- Joins a gearbox to the outer face of a gear case.
- Origin: pinion axis on the case face; y sideways, z up.
- Case: recess 86 mm across, 5 deep; M8 threads at (±149, −20), (±149, 21) and (±108, 32); 8 mm dowels at (±94, −8), 9 proud. Two 16 mm holes at (±77.4, −10) must be closed. Grease stands behind them and the recess; plate and gearbox are set on with flange sealant.
- A relief valve, 9 high, at (112, 8) needs a socket spanner.
- M10 case screws, with 16 mm heads, at (±163, −42) and (±163, 36) must come out with this part in place.
- Gearbox: flange 102 square, 32 from the case; pilot 90 mm, 20 long; four M10 screws on a 120 mm circle, at 45°.
- An 80 mm bearing on the pinion passes through at assembly.
- Peak torque 870 N m.
- Yearly need: 80.

A block 120 × 110 × 32 mm fills the distance to the gearbox, and two 10 mm ears reach out to the case threads. The ears cover the two 16 mm holes. They taper from 110 to 58 mm in height, so the heads of the case screws pass them.

An 85.96 mm spigot centres the plate in the case, and a 90 mm bore, 21 deep, centres the gearbox. Both are milled, and an 81 mm bore between them lets the bearing through.

The spigot locates, so the dowel holes are opened to 8.2 mm and only set the angle. Screw grip takes the torque: at 15 kN each and a friction of 0.12, six screws with a summed radius of 0.826 m hold 1.5 kN m against 0.87.

The plate is milled from 6061-T6. The thickness allows M10 threads 23 mm deep, which suits aluminium. A 17 mm hole in one ear gives the valve its spanner room.

CAD program (build123d, mm):

```python
"""Adapter plate. About the pinion's axis; z = 0 lies on the gear case.

x runs sideways, y up and z outward to the gearbox. The heights of valve, ear holes and dowels are given from the floor, PINION_Z below the axis.
"""

from build123d import *

LEAD = 0.5  # lead-in chamfer of bores and spigots
PITCH = {3: 0.5, 4: 0.7, 5: 0.8, 6: 1, 8: 1.25, 10: 1.5, 12: 1.75}  # ISO 261 coarse threads
CLEAR = {3: 3.4, 4: 4.5, 5: 5.5, 6: 6.6, 8: 9, 10: 11, 12: 13.5}  # ISO 273 clearance holes
SLIP = 0.02  # taken off a shaft that slides into its bore
PINION_Z = 80
VALVE_AT = (112, 88)
VALVE_ROOM = 17
PILOT_D, PILOT_L = 86, 4  # adapter in the case
EAR_T, EAR_Y, EAR_TIP, EAR_CORNER = 10, 160, 58, 10
ADAPTER_T, ADAPTER_W, ADAPTER_H, ADAPTER_CORNER = 32, 120, 110, 10
EAR_HOLES = [(s * y, z) for s in (-1, 1) for y, z in ((149, 60), (149, 101), (108, 112))]
EAR_DOWELS = [(-94, 72), (94, 72)]
EAR_DOWEL_HOLE = 8.2  # in the ears: the spigot centres the adapter, the dowels only clock it, and the grip of the screws takes the torque
GEARBOX_PILOT_D, GEARBOX_PILOT_L = 90, 20
GEARBOX_PCD = 120
GEARBOX_THREAD = 23
GEARBOX_HOLES = [(sx * GEARBOX_PCD / 8**0.5, sy * GEARBOX_PCD / 8**0.5) for sx in (-1, 1) for sy in (-1, 1)]
PINION_BEARING = (50, 80, 23)  # NCF 3010, full of rollers, open to the grease; bears 98 kN at rest
ADAPTER_BORE = PINION_BEARING[1] + 1  # the bearing goes in on the pinion
ON = (Align.CENTER, Align.CENTER, Align.MIN)
CUT = Mode.SUBTRACT


def disc(d, z0, z1, mode=Mode.ADD):
    with Locations((0, 0, z0)):
        Cylinder(d / 2, z1 - z0, align=ON, mode=mode)


def rims(builder, *circles):
    """The round edges of these (diameter, z)."""
    return [e for e in builder.edges().filter_by(GeomType.CIRCLE) for d, z in circles if abs(2 * e.radius - d) < 1e-3 and abs(e.bounding_box().min.Z - z) < 1e-3 and e.bounding_box().size.Z < 1e-3]


def at(x, y, z, way=(0, 0, 1), across=None):
    """A place whose z points along way."""
    return Location(Plane((x, y, z), across or ((0, 1, 0) if way[0] else (1, 0, 0)), way))


Z = (0, 0, 1)


def drill(places, d, depth):
    """Holes that go in against the z of each place."""
    with Locations(*places):
        disc(d, -depth, 0, CUT)


def tap(places, d, depth):
    """Blind threads, drilled three pitches deeper."""
    drill(places, d, depth)
    drill(places, round(d - PITCH[d] + 0.01, 1), depth + 3 * PITCH[d])


def ear_outline():
    with BuildSketch(mode=Mode.PRIVATE) as outline:
        half = [(ADAPTER_W / 2, -ADAPTER_H / 2), (EAR_Y, -EAR_TIP / 2), (EAR_Y, EAR_TIP / 2), (ADAPTER_W / 2, ADAPTER_H / 2)]
        Polygon(*half, *[(-x, -y) for x, y in half], align=None)
        fillet(outline.vertices(), EAR_CORNER)
    return outline.sketch


seat = ADAPTER_T - GEARBOX_PILOT_L - 1
with BuildPart() as adapter:
    extrude(ear_outline(), EAR_T, dir=Z)
    with BuildSketch():
        RectangleRounded(ADAPTER_W, ADAPTER_H, ADAPTER_CORNER)
    extrude(amount=ADAPTER_T)
    disc(PILOT_D - 2 * SLIP, -PILOT_L, 0)
    disc(ADAPTER_BORE, -PILOT_L, ADAPTER_T, CUT)
    disc(GEARBOX_PILOT_D, seat, ADAPTER_T, CUT)  # H7
    chamfer(rims(adapter, (GEARBOX_PILOT_D, ADAPTER_T), (PILOT_D - 2 * SLIP, -PILOT_L)), LEAD)
    tap([at(x, y, ADAPTER_T) for x, y in GEARBOX_HOLES], 10, GEARBOX_THREAD)
    drill([at(y, z - PINION_Z, EAR_T) for y, z in EAR_HOLES], CLEAR[8], EAR_T)
    drill([at(y, z - PINION_Z, EAR_T) for y, z in EAR_DOWELS], EAR_DOWEL_HOLE, EAR_T)
    drill([at(VALVE_AT[0], VALVE_AT[1] - PINION_Z, EAR_T)], VALVE_ROOM, EAR_T)

result = adapter.part
```
